- Turns one finger of a robot gripper from a worm. Datum: its axle and mid-plane, with 0° on the sector's middle line.
- Worm: hardened and polished steel, single start, right hand, module 0.8, 9.6 mm pitch diameter. Its axis is square to the axle and 23.6 mm away. Ratio 47:1.
- Swing: 83°, about evenly to both sides of the middle.
- Crank: 4 mm blade on the mid-plane, 11 mm round at the axle, with a 7 mm wide tail. A 4 mm axle pin and a 3 mm pin at 10 mm, 1°, go through both. The 3 mm pin ends flush with the sector's face, with a 0.3 mm chamfer.
- Room: 20.4 mm radius, between bush flanges 7.1 mm apart. Its end walls reach in to 5.8 mm from the axle, at −51.3° with the finger open and at 55.1° with it shut. With the finger open, a 5.4 mm pillar stands 11.6 mm from the axle at −51°.
- Torque: up to 9.2 N m. Packed in grease.
- 2,000 a year.

A ratio of 47:1 at module 0.8 fixes the pitch radius at 18.8 mm, so 9.2 N m becomes 490 N at the teeth. Phosphor bronze runs well on hardened steel.

The rim is turned with a throat that wraps the worm, so the teeth touch it along lines. They are then milled. The swing uses 10.9 teeth, and 13 keep the mesh about a tooth beyond each end.

The sector is 7 mm thick. The crank drops into a pocket over a 1.5 mm floor. The second pin's chamfer takes 0.3 mm of that, so it bears there with 920 / (3 × 1.2) = 256 MPa; the pocket's sides stand 0.05 mm off the tail and back it up.

A notch clears the pillar by 0.9 mm. At full grip the flanks are highly loaded for this bronze, so their wear has to be tried.

CAD program (FreeCAD, mm):

```python
"""Right sector. Throated bronze teeth that wrap the right-hand worm and touch it along lines, two teeth at a time."""

import FreeCAD as App
import Part
from FreeCAD import Vector
from math import asin, atan2, cos, degrees, dist, hypot, pi, radians, sin, sqrt, tan

PRESS = 0.02
EASY = 0.1
COVER_SCREW = (24, 75)
PILLAR = 2.7
INNER_PIVOT, CRANK_PIVOT = (9.2, 69.2), (23.6, 63.4)
LINK = 39
LINK_LEAN = 13.5
CRANK_ANGLE = 23
PIVOT = 3
CRANK_HALF = 3.5
BLADE = 4
AXLE = (4, 14)
CRANK_BOSS = 11
CRANK_TAIL = 10
PAD_BACK = 0.3
PAD = (28, 8, 3.5)
PAD_FACE = 0.8
OPENING = 85
WORM_MODULE = 0.8
WORM_D = 9.6
WHEEL_TEETH, SECTOR_TEETH, SECTOR_WIDTH, SECTOR_RIM, SECTOR_TURN, BACKLASH = 47, 13, 7, 20, 179, 0.15
WHEEL_R = WORM_MODULE * WHEEL_TEETH / 2
WORM_LEAD = pi * WORM_MODULE
PAD_REACH = PAD_BACK + PAD[2] + PAD_FACE
OPEN = degrees(asin((OPENING / 2 + PAD_REACH - INNER_PIVOT[0]) / LINK)) - LINK_LEAN
Z = Vector(0, 0, 1)


def polar(r, angle, z=0):
    return Vector(r * cos(radians(angle)), r * sin(radians(angle)), z)


def bearing_of(a, b):
    return degrees(atan2(b[1] - a[1], b[0] - a[0]))


def bar(a, b, width):
    """A round-ended bar from a to b."""
    along = (b - a).normalize() * (width / 2)
    across = Vector(-along.y, along.x, 0)
    return Part.Face(Part.Wire([
        Part.LineSegment(a - across, b - across).toShape(),
        Part.Arc(b - across, b + along, b + across).toShape(),
        Part.LineSegment(b + across, a + across).toShape(),
        Part.Arc(a + across, a - along, a - across).toShape(),
    ]))


TIGHT = PIVOT - PRESS
TOOTH = 360 / WHEEL_TEETH
SECTOR_SPAN = -SECTOR_TEETH * TOOTH / 2, SECTOR_TEETH * TOOTH / 2  # from gap to gap
CENTRES, THROAT = WHEEL_R + WORM_D / 2, WORM_D / 2 - WORM_MODULE
SECTOR_TURNS = {"right": SECTOR_TURN, "left": SECTOR_TURN + TOOTH / 2}  # on their cranks: the worm's two sides are half a lead apart


def fan(radius, start, end):
    """A piece of a disc about the origin."""
    first, middle, last = (polar(radius, angle) for angle in (start, (start + end) / 2, end))
    return Part.Face(Part.Wire([
        Part.LineSegment(Vector(0, 0, 0), first).toShape(),
        Part.Arc(first, middle, last).toShape(),
        Part.LineSegment(last, Vector(0, 0, 0)).toShape(),
    ]))


WORM_ROOT = WORM_D / 2 - 1.25 * WORM_MODULE


def pivot_holes(top, *holes):
    return [Part.makeCylinder(d / 2, 2 * top + 1, Vector(p.x, p.y, top), -Z) for p, d in holes]


def tail_spot(side):
    """Where the second pin goes through the crank's tail and the sector."""
    return polar(CRANK_TAIL, 180 - SECTOR_TURNS[side])


def sector_holes(side):
    return pivot_holes(SECTOR_WIDTH / 2, (Vector(0, 0, 0), AXLE[0] - PRESS), (tail_spot(side), TIGHT))


def sector_pocket(side):
    boss = Part.makeCylinder(CRANK_BOSS / 2 + 2, SECTOR_WIDTH)
    tail = bar(Vector(0, 0, 0), tail_spot(side), 2 * CRANK_HALF + EASY).extrude(Z * SECTOR_WIDTH)
    return boss.fuse(tail).removeSplitter().translated(Vector(0, 0, -BLADE / 2))


def sector_blank(side):
    """The sector without throat and teeth: notched for the pillar and the gear room's corners, and pocketed for the crank's boss and tail."""
    bottom = -SECTOR_WIDTH / 2
    pillar = polar(
        dist(CRANK_PIVOT, COVER_SCREW),
        bearing_of(CRANK_PIVOT, COVER_SCREW) + OPEN - CRANK_ANGLE - SECTOR_TURNS[side],
        bottom,
    )
    rim = fan(SECTOR_RIM, *SECTOR_SPAN).extrude(Z * SECTOR_WIDTH).translated(Vector(0, 0, bottom))
    blank = rim.fuse(Part.makeCylinder(CRANK_BOSS / 2, SECTOR_WIDTH, Vector(0, 0, bottom))).removeSplitter()
    for hand in (1, -1):
        corner = polar(CRANK_BOSS / 2 + 2, hand * (SECTOR_SPAN[1] + 8), bottom)
        blank = blank.cut(Part.makeCylinder(2.1, SECTOR_WIDTH, corner))
    blank = blank.cut(Part.makeCylinder(PILLAR + 0.9, SECTOR_WIDTH, pillar))
    return blank.cut(sector_pocket(side)).removeSplitter()


def gap_flank(z, side, count=5):
    """A flank of the gap on the x axis, from its root outward: what the worm's section at level z generates as it rolls like a rack."""
    pitch_r, rise, lean = WORM_D / 2, WORM_LEAD / 2 / pi, tan(radians(20))
    deep, points = sqrt((pitch_r + 1.25 * WORM_MODULE) ** 2 - z * z), []
    for k in range(count):
        u = deep + (WORM_ROOT - 0.1 - deep) * k / (count - 1)  # from the worm's axis
        r = hypot(u, z)
        flank = rise * atan2(z, u) + side * (WORM_LEAD / 4 + BACKLASH / 2 - (r - pitch_r) * lean)
        touch = (u - pitch_r) / (rise * z / r ** 2 + side * lean * u / r)
        points.append(polar(hypot(CENTRES - u, touch), degrees(atan2(touch, CENTRES - u) - (touch - flank) / WHEEL_R), z))
    return points


def spline(points):
    curve = Part.BSplineCurve()
    curve.interpolate(points)
    return curve.toShape()


def tooth_gap():
    """Lofted through seven levels, with a rounded root."""
    sections = []
    for z in [k * (SECTOR_WIDTH + 0.2) / 6 for k in range(-3, 4)]:
        low, high = (gap_flank(z, side) for side in (-1, 1))
        chord = low[0] - high[0]
        root = (low[0] + high[0]) * 0.5 + Vector(chord.y, -chord.x, 0).normalize() * (0.1 * WORM_MODULE)
        sections.append(Part.Wire([
            spline(low),
            Part.LineSegment(low[-1], high[-1]).toShape(),
            spline(high[::-1]),
            Part.Arc(high[0], root, low[0]).toShape(),
        ]))
    return Part.makeLoft(sections, True, False, False, 8)


side = "right"

gap = tooth_gap()
sector = sector_blank(side)
sector = sector.cut(Part.makeTorus(CENTRES, THROAT).rotated(Vector(0, 0, 0), Z, 180))
for k in range(SECTOR_TEETH + 1):
    sector = sector.cut(gap.rotated(Vector(0, 0, 0), Z, SECTOR_SPAN[0] + k * TOOTH))
for hole in sector_holes(side):
    sector = sector.cut(hole)

result = sector
Part.show(result)
```
